This part closes the motor room of a robot's wrist joint, holds the rotor's rear bearing and carries the electronics. z = 0 is the housing's rear shoulder, rearward positive.

- Housing: bore 48 mm ahead of the shoulder, 71 mm behind; four M3 threads, 61 mm circle, from 45°.
- Bearing 26 × 5 mm from z = 0, then a 1.4 mm wave spring, 40 N.
- Turning parts: a circlip sweeping 29 mm just ahead of z = 0; an encoder ring from z = 9.
- Carried behind: three M3 posts (61 mm circle; 60°, 180°, 300°), three M2.5 posts (50 mm circle; 90°, 210°, 330°), two M2.5 screws (radius 18 mm; 122°, 178°).
- Brake solenoid, radius 19.5 mm at 30°: M5 nose 11 mm long, side load 14 N.
- Wires pass at 0° and 270°, outside radius 28 mm, in ways 11 mm wide.
- 3,000 a year.

The bearing must line up with the housing, and everything else is screwed on, so this is a turned aluminium 6061-T6 disc with drilled and tapped holes.

A 47.93 mm spigot, 3 mm long, centres it in the 48 mm bore. The disc behind is 69 mm across and 8 mm thick, which stops 1 mm short of the encoder ring.

The bearing seat is 26.01 mm and 6.4 mm deep: 5 for the bearing and 1.4 for the spring. A 1.6 mm lip behind it takes the spring's 40 N. Ahead of the seat the bore widens to 30 mm, so the circlip turns clear.

Disc and spigot together give the solenoid's nose its full 11 mm of thread, which guides the pin close to where the 14 N acts. The four mounting screws have counterbores, so their heads lie below the surface. Two 11 mm notches, cut in to a radius of 27 mm, let the wires rise past the edge.

The three M2.5 post holes end at the disc's front face, 8 mm deep, and are tapped for only 6.5 mm, which takes the posts' 6 mm of thread. At the 11 mm of the solenoid's hole they would cut 0.2 mm into the side of the spigot, where the tap would raise burrs on the surface that centres the part.

The model, in build123d:

```python
"""Carrier 14. z = 0 is the axis of the housing's side port, 12.6 mm ahead of the housing's rear shoulder; rearward is positive."""

import math
from types import SimpleNamespace
from build123d import *

MODULES = {
    "size": (14, 17, 25, 32),
    "family": ("small", "small", "large", "large"),
    "barrel": (77, 90, 120, 154),  # housing's diameter
    "neck": (73, 86, 114, 146),  # port's diameter
    "front": (46.5, 57, 66, 87),  # port's axis to the housing's front rim
    "port": (46.5, 55, 71, 97),  # joint's axis to the port's rim
    "rim": (29, 34, 47, 59),  # port's axis to the middle of the slanted rim
    "top": (58, 61, 73, 95),  # port's axis to the cap's top
    "blend": (4, 5.5, 5.5, 10),  # fillet between barrel and port
    "swoosh": (20, 22, 24, 30),  # front rim to the crest of the wavy step
    "wall": (3, 3.5, 4, 4.5),
    "gap": (9.5, 10, 11, 13),  # seam between two housings
    "recess": (5, 5, 6, 8),  # depth of the port's centring recess
    "groove": (4, 4, 5, 6),  # spanner gap behind the flange's plate
    "groove_d": (53, 66, 89, 117),
    "screw": (3, 3, 4, 5),  # thread of coupling, reducer and carrier screws
    "coupling_pcd": (61, 74, 99, 128),
    "coupling_n": (10, 10, 12, 12),
    "coupling_length": (12, 12, 16, 20),
    "port_ring": (22, 26, 36, 44),  # inside of the port's central ring
    "cap_wall": (2.5, 2.5, 3, 3),
    "cap_edge": (4, 5, 6, 8),
    "bead": (4, 4, 5, 7),  # height of the bead round the cap
    "post_pcd": (61, 72, 100, 132),  # cap standoffs and carrier screws
    "post": (30, 30, 35, 50),  # length of the cap standoffs
    "reducer_d": (70, 80, 110, 142),  # hat-type strain wave unit
    "reducer_length": (23.5, 26.5, 34, 42),
    "reducer_pcd": (64, 74, 102, 132),
    "reducer_n": (8, 12, 12, 12),
    "reducer_screw": (25, 30, 35, 45),
    "spline_d": (50, 60, 85, 110),  # circular spline
    "spline_width": (6, 6.5, 10, 14),
    "spline_pcd": (44, 54, 77, 100),
    "spline_n": (8, 16, 16, 16),
    "spline_screw": (20, 20, 25, 35),
    "brim": (2.5, 3, 3.5, 4),  # flexspline's flange
    "plate": (3.5, 5, 5, 8),  # bearing plate
    "stator_d": (50, 60, 85, 115),  # frameless motor
    "stator_bore": (35, 43, 63, 87),
    "stator_rim": (1.6, 1.8, 2.2, 2.8),
    "stack": (14, 10, 23, 25),
    "stack_end": (-1.5, 1, 1, 9),
    "winding": (4, 4.5, 5.5, 6.5),
    "rotor_bore": (26, 33, 51, 72),
    "slots": (18, 18, 18, 24),
    "poles": (20, 20, 20, 28),
    "throat": (48, 57, 82, 111),  # bore behind the stator, which centres the carrier
    "motor_torque": (0.42, 0.5, 2.4, 4.3),  # N m
    "motor_amps": (3.5, 4.2, 15, 27),  # wound for a back EMF of 38, 38, 42 and 42 V at full speed
    "motor_wire": ("AWG22", "AWG22", "AWG14", "AWG10"),
    "motor_grams": ((113, 49), (140, 54), (464, 191), (921, 367)),
    "reducer_grams": (410, 570, 1310, 2940),
    "flange_ring": (37, 46, 67, 86),  # bores of the O-rings that shut the grease room
    "plate_ring": (57, 67, 93, 121),
    "drive": ("Small", "Small", "Large", "Heavy"),  # board, grommet and wire bush
    "wire_hole": (3.2, 3.2, 4.2, 6.8),  # of bush and grommet, which grip the four wires
    "brake_strip": (0.2, 0.25, None, None),  # of the pin brake's spring
    "brake_force": (33, 65, None, None),  # N: the star slips at 28 and 55 N m of the joint, between rated and peak
    "brake_d": (None, None, 78, 98),  # spring-applied disc brake
    "brake_torque": (None, None, (2.6, 3.1), (5.5, 6.6)),  # N m, least and most: twice the loaded arm's weight, and under the reducer's 369 and 841 N m of shock
    "brake_grams": (None, None, 270, 520),
    "rated": (14, 35, 140, 281),  # N m: the lesser of the reducer's average limit and motor x ratio x 0.7
    "peak": (36, 70, 204, 433),
    "speed": (180, 180, 150, 150),
}
BEARINGS = {"6700": (10, 15, 4, 11.4, 2), "6703": (17, 23, 4, 18.8, 4), "6803": (17, 26, 5, 19.9, 8), "6805": (25, 37, 7, 28.8, 22)}
FAMILIES = {
    "bearing": ("6803", "6805"),  # of the rotor shaft
    "tube_bearing": ("6700", "6703"),  # of the cable tube, beside the output encoder
    "seal_d": (23, 32),
    "seal_width": (3, 4),
    "brake_length": (9.6, 12.2),  # rotor seat to the rear bearing
    "carrier": (8, 10),  # thickness
    "carrier_screw": (10, 16),
    "tube_d": (11, 18),
    "tube_bore": (7, 14),
    "hub_d": (34, 42),
    "hub_boss": (16, 24),
    "hub_pcd": (26, 34),
    "hub_sink": (0.3, 0),  # the small hub lies opposite a port's central ring: it stands back, so that the coupling seats on the flange alone
    "encoder_d": (26, 38),
    "reader_radius": (18, 25),  # reader's screws
    "board_d": (66, 104),
    "board_hole": (10, 14),
    "board_pcd": (50, 84),
    "terminal_x": ((17, -22), (22, -38)),  # 48 V terminals toward the port and toward the cable tube
    "bus_at": (((24, 9.5), (-22, 8.5)), ((37, 11), (-22, 12))),
    "brake_at": ((18.5, 15.5), (33, 24)),
    "encoder_at": ((-14, 23), (-28, 23)),
    "motor_y": (-8.5, -16.8),
    "sensor_at": ((13.3, -17), (17, -40)),  # socket of the winding's thermistor
    "way": (11, 18),  # width of the wire ways
    "rib": (3.2, 4),
}
STAR = 2
WASHER_D = 28
WASHER = 1
BACKING = 0.5
BRAKE_HEIGHT = 2
PIN_RADIUS = 19.5
SOLENOID_NOSE = 5
BRAKE_BORE = 48
BRAKE_POCKET = 3.5
BRAKE_ANGLES = (110, 230, 350)
BRAKE_LEAD_RADIUS = 31
BRAKE_LEAD_HOLE = 8
RING_LIP = 1.7
WIDE_SLIP = 0.07
PRESS = 0.01  # of the journals in their bearings, and of the shaft in the wave generator
LEAD = 0.5  # lead-in chamfer
PILOT = 2  # depth of the circular spline in the flange
SPIGOT = 3  # of the carrier
PRELOAD_SPRING = 1.4  # working height
SNAP = 1.2
SNAP_LAND, SEAL_WEB = 1.3, 2  # of the bearing plate: behind its ring, and between bearing and seal
ENCODER_RING, ENCODER_CLEAR, ENCODER_GAP = 3, 0.5, 0.5
BOARD, BOARD_POST = 1.6, 18
HEAT_Y = -31
HEAT_SCREWS = [(-11.5, 0), (11.5, 0)]
CAP_ANGLES = (60, 180, 300)
BOARD_ANGLES = (90, 210, 330)
CARRIER_ANGLES = (45, 135, 225, 315)
COIL_ANGLE, READER_ANGLE, READER_SPREAD, LEAD_ANGLE = 30, 150, 28, 270
TRIPOD = 6.35  # 1/4-20 UNC
CLEARANCE = {2: 2.4, 2.5: 2.9, 3: 3.4, 4: 4.5, 5: 5.5, 6: 6.6, 10: 11}
PITCH = {2: 0.4, 2.5: 0.45, 3: 0.5, 4: 0.7, 5: 0.8, 6: 1, TRIPOD: 1.27, 8: 1.25, 10: 1.5, 16: 2, 20: 1}
COUNTERBORE = {3: 6, 4: 8, 5: 9.5}
WASHERS = {3: (3.2, 7, 0.5), 4: (4.3, 9, 0.8), 5: (5.3, 10, 1), 6: (6.4, 12, 1.6), 10: (10.5, 20, 2)}  # ISO 7089: bore, outside, thickness


def module_sizes(column):
    """One column of the tables, and the levels along z that follow from it."""
    s = SimpleNamespace(**{k: v[column] for k, v in MODULES.items()}, **{k: v[column // 2] for k, v in FAMILIES.items()})
    s.journal, s.bearing_d, s.bearing_width = BEARINGS[s.bearing][:3]
    s.tube_seat, s.bridge_bore, s.bridge = BEARINGS[s.tube_bearing][:3]
    s.cam_seat, s.tip_d, s.tip_seal_d, s.shaft_bore = s.journal - 1, s.tube_d + 4, s.tube_d + 10, s.tube_d + 1
    s.spigot_d = s.neck - 4
    s.lip_d = s.spigot_d + 0.8
    s.notch = WASHERS[s.screw][1] + 0.5
    s.flange_plate = s.recess + 1
    s.band = s.groove + 2
    s.seat = s.port - s.recess
    s.twist = 120 / s.coupling_n
    s.lock_angle = -100 / s.coupling_n
    s.lock = 2.5 if s.family == "small" else 3
    s.tapped = s.coupling_length - s.flange_plate + 4 * PITCH[s.screw]
    s.pitch_d = round(s.size * 2.54, 1)
    s.room_d = s.barrel - 2 * s.wall
    s.face_z = -(s.front + s.gap + s.recess)
    s.hub_face_z = s.face_z + s.hub_sink
    s.collar_z = -s.front - 0.5
    s.lip_z = s.collar_z - RING_LIP
    s.spline_z = s.collar_z - PILOT
    s.tip_z = s.spline_z - s.seal_width + 0.5
    s.race_z = s.spline_z + s.spline_width + 1
    s.plate_z = s.spline_z + s.reducer_length
    s.shoulder_z = s.plate_z + s.plate
    s.bearing_end = s.shoulder_z - SNAP_LAND - SNAP
    s.bearing_z = s.bearing_end - s.bearing_width
    s.seal_z = s.bearing_z - SEAL_WEB - s.seal_width
    s.cam_z = s.spline_z + 1
    s.set_screw_z = s.cam_z + s.spline_width + 3
    s.cam_end = s.set_screw_z + 3
    s.stack_z = s.stack_end - s.stack
    s.brake_z = s.stack_end + s.winding + 0.5
    s.clip_z = s.brake_z + 2 * WASHER + STAR + BRAKE_HEIGHT + BACKING
    s.carrier_z = s.brake_z + s.brake_length
    s.magnet_z = s.carrier_z + BRAKE_POCKET
    s.deck_z = s.carrier_z + s.carrier
    s.shaft_end = s.deck_z + 1 + ENCODER_RING
    s.reader_z = s.shaft_end + ENCODER_GAP
    s.ground_d = s.journal + PRESS
    s.ring_z = s.reader_z + BOARD + ENCODER_GAP
    s.bridge_z = s.ring_z + ENCODER_RING + ENCODER_CLEAR
    s.tube_end = s.bridge_z + s.bridge
    s.board_z = s.deck_z + BOARD_POST
    s.post_z = s.deck_z + s.post
    s.spline_head_z = s.face_z + s.screw + 1
    s.carrier_head_z = s.deck_z - s.screw - 0.5
    s.reducer_tapped = s.race_z + s.reducer_screw - s.shoulder_z + 4 * PITCH[s.screw]
    s.carrier_tapped = s.carrier_z + s.carrier_screw - s.carrier_head_z + 4 * PITCH[s.screw]
    s.sleeve_r = s.stator_d / 2 + s.wall
    return s


S14, S17, S25, S32 = (module_sizes(column) for column in range(4))
DOWN = (Align.CENTER, Align.CENTER, Align.MAX)


def polar(radius, angle):
    return radius * math.cos(math.radians(angle)), radius * math.sin(math.radians(angle))


def on_circle(pcd, angles):
    return [polar(pcd / 2, a) for a in angles]


def corners(profile):
    """(radius, z) points of a closed profile given as (diameter, z) or (diameter, z, chamfer)."""
    plain, points = [Vector(p[0] / 2, p[1]) for p in profile], []
    for k, p in enumerate(plain):
        if len(profile[k]) > 2:
            points += [p + (q - p).normalized() * profile[k][2] for q in (plain[k - 1], plain[(k + 1) % len(plain)])]
        else:
            points.append(p)
    return [(p.X, p.Y) for p in points]


def half_section(profile):
    with BuildSketch(Plane.XZ) as section:
        with BuildLine():
            Polyline(corners(profile), close=True)
        make_face()
    return section.sketch


def turned(profile):
    with BuildPart() as piece:
        revolve(half_section(profile), Axis.Z)
    return piece.part


def ring(outer, inner, height, z=0):
    return turned([(inner, z), (outer, z), (outer, z + height), (inner, z + height)])


def circles(plane, points, d):
    with BuildSketch(plane) as sketch:
        with Locations(points):
            Circle(d / 2)
    return sketch.sketch


def drill(plane, points, d, depth):
    """Holes from a plane, along its normal or, with a negative depth, against it."""
    extrude(circles(plane, points, d), depth, mode=Mode.SUBTRACT)


def countersink(plane, points, screw):
    """Seats for ISO 10642 heads in the face whose outward normal is the plane's."""
    with Locations([plane.location * Pos(*p) for p in points]):
        Cone(0, 1.12 * screw, 1.12 * screw, align=DOWN, mode=Mode.SUBTRACT)


def level(z):
    return Plane.XY.offset(z)


def brake_points(s):
    return on_circle(s.brake_d - 6, BRAKE_ANGLES)


def carrier_room(s):
    """Diameter of the recess on the motor's side, which clears the disc brake or the circlip."""
    return s.brake_d + 1 if s.family == "large" else WASHER_D + 2


def carrier_profile(s):
    low, seat, spring = s.carrier_z - SPIGOT, s.bearing_d + 0.01, s.carrier_z + s.bearing_width + PRELOAD_SPRING
    return [(carrier_room(s), low), (s.throat - WIDE_SLIP, low, LEAD), (s.throat - WIDE_SLIP, s.carrier_z), (s.room_d - 2, s.carrier_z), (s.room_d - 2, s.deck_z, 0.3),
            (s.journal + 4, s.deck_z), (s.journal + 4, spring), (seat, spring), (seat, s.carrier_z, LEAD), (carrier_room(s), s.carrier_z)]


def carrier_notches(s):
    """Angle and root radius of the notches for the bus wires and the motor's leads."""
    return [(0, s.sleeve_r - 1), (LEAD_ANGLE, s.sleeve_r - 1)]


def reader_points(s):
    return on_circle(2 * s.reader_radius, (READER_ANGLE - READER_SPREAD, READER_ANGLE + READER_SPREAD))


def carrier_threads(s):
    """Through threads for cap standoffs, encoder reader, and the heat bridge or the solenoid."""
    own = (3, [(x, HEAT_Y) for x, _ in HEAT_SCREWS]) if s.family == "large" else (SOLENOID_NOSE, [polar(PIN_RADIUS, COIL_ANGLE)])
    return [(3, on_circle(s.post_pcd, CAP_ANGLES)), (2.5, reader_points(s)), own]


s = S14

with BuildPart() as deck:
    revolve(half_section(carrier_profile(s)), Axis.Z)
    with BuildSketch(level(s.carrier_z)):
        for angle, root in carrier_notches(s):
            SlotCenterPoint(polar(root + s.way / 2 + 10, angle), polar(root + s.way / 2, angle), s.way)
    extrude(amount=s.carrier, mode=Mode.SUBTRACT)
    drill(level(s.carrier_z), on_circle(s.post_pcd, CARRIER_ANGLES), CLEARANCE[s.screw], s.carrier)
    drill(level(s.carrier_head_z), on_circle(s.post_pcd, CARRIER_ANGLES), COUNTERBORE[s.screw], s.carrier)
    for thread, points in carrier_threads(s):
        drill(level(s.deck_z), points, thread, -s.carrier - SPIGOT)
    drill(level(s.deck_z), on_circle(s.board_pcd, BOARD_ANGLES), 2.5, -s.carrier)  # board standoffs: tapped 6.5 deep, and short of the spigot's side
    if s.family == "large":
        add(ring(carrier_room(s), BRAKE_BORE - WIDE_SLIP, BRAKE_POCKET, s.carrier_z), mode=Mode.SUBTRACT)
        drill(level(s.deck_z), brake_points(s), CLEARANCE[3], -s.carrier)
        countersink(level(s.deck_z), brake_points(s), 3)
        drill(level(s.deck_z), [polar(BRAKE_LEAD_RADIUS, COIL_ANGLE)], BRAKE_LEAD_HOLE, -s.carrier)

result = deck.part
```
